- Covers the encoder at the back of a camera head's tilt motor and guides two leads into the motor's hollow shaft.
- Datum: the motor cap's back face, 56 mm square with 15 mm corners; z points away from the motor.
- Four M3 screws at (±21, ±21) pass through and clamp the cap. Steel sleeves, 4.5 mm in diameter and 5 long, stand on the cap and take their pull.
- On the cap lies a 50 mm round board with parts. In its middle turn a 30 mm magnet, up to z = 4.4, and a 19.9 mm nut, up to z = 5.
- The shaft's bore is 10 mm.
- Leads of 3 and 1.5 mm come round the edge at -x. The board's own plug also leaves there.
- A camera's flat side stands at z = 10.
- Indoors of a ventilated hood; 20 a year.

Only 10 mm lie between cap and camera, and a 3 mm lead has to cross the cover. That leaves 7 mm for the cover itself. Inside, a 51 mm recess 5.5 deep clears the board all round and the turning nut by 0.5 mm, under a skin of 1.5.

A lead can't turn sharply from the cover's face into the shaft. So a slot 8.8 mm wide runs through the skin from 19 mm out to the 9 mm centre hole, and both leads can sink into it as they bend. A 16 mm gap in the wall at -x lets the board's plug and lead out.

The screws' pull would creep nylon, so the holes are 4.7 mm for the steel sleeves, then 6 mm for the heads, which sit sunk below the face. The cover carries almost nothing. At 20 a year with such thin, pierced walls, it is sintered in PA12.

The model, in CadQuery:

```python
"""Tilt cover. The leads run in its slot to the hollow shaft.

Here z counts from the motor's front face, so the cap's back face, the brief's datum, lies at z = 38 (CAP_TOP).
"""

import cadquery as cq

JOINT_W = 56
JOINT_R = 15
JOINT_SCREW = 21
CAP_TOP = 38
COVER_TOP = 45
ENCODER_D = 50
SLEEVE_OD = 4.5
COVER_SLEEVE = 5
HEIGHT = COVER_TOP - CAP_TOP


def cover_shell():
    base = cq.Workplane("XY", origin=(0, 0, CAP_TOP))
    cover = base.box(JOINT_W, JOINT_W, HEIGHT, centered=(True, True, False)).edges("|Z").fillet(JOINT_R)
    encoder = base.circle((ENCODER_D + 1) / 2).extrude(HEIGHT - 1.5)
    leads = cq.Workplane("XY", origin=(-JOINT_W / 2, 0, CAP_TOP)).box(
        JOINT_W / 2 - 20, 16, HEIGHT - 1.5, centered=(False, True, False)
    )  # the leads leave here
    return (
        cover.cut(encoder)
        .cut(leads)
        .faces(">Z")
        .workplane(origin=(0, 0, COVER_TOP))
        .rarray(2 * JOINT_SCREW, 2 * JOINT_SCREW, 2, 2)
        .cboreHole(SLEEVE_OD + 0.2, 6, HEIGHT - COVER_SLEEVE)
    )


def make_motor_cover():
    return cover_shell().faces(">Z").workplane(origin=(0, 0, COVER_TOP)).hole(9)


slot = (
    cq.Workplane("XY", origin=(-19, 0, CAP_TOP))
    .box(19, 8.8, HEIGHT, centered=(False, True, False))
    .edges("|Z")
    .fillet(2)
)

result = make_motor_cover().cut(slot)
```
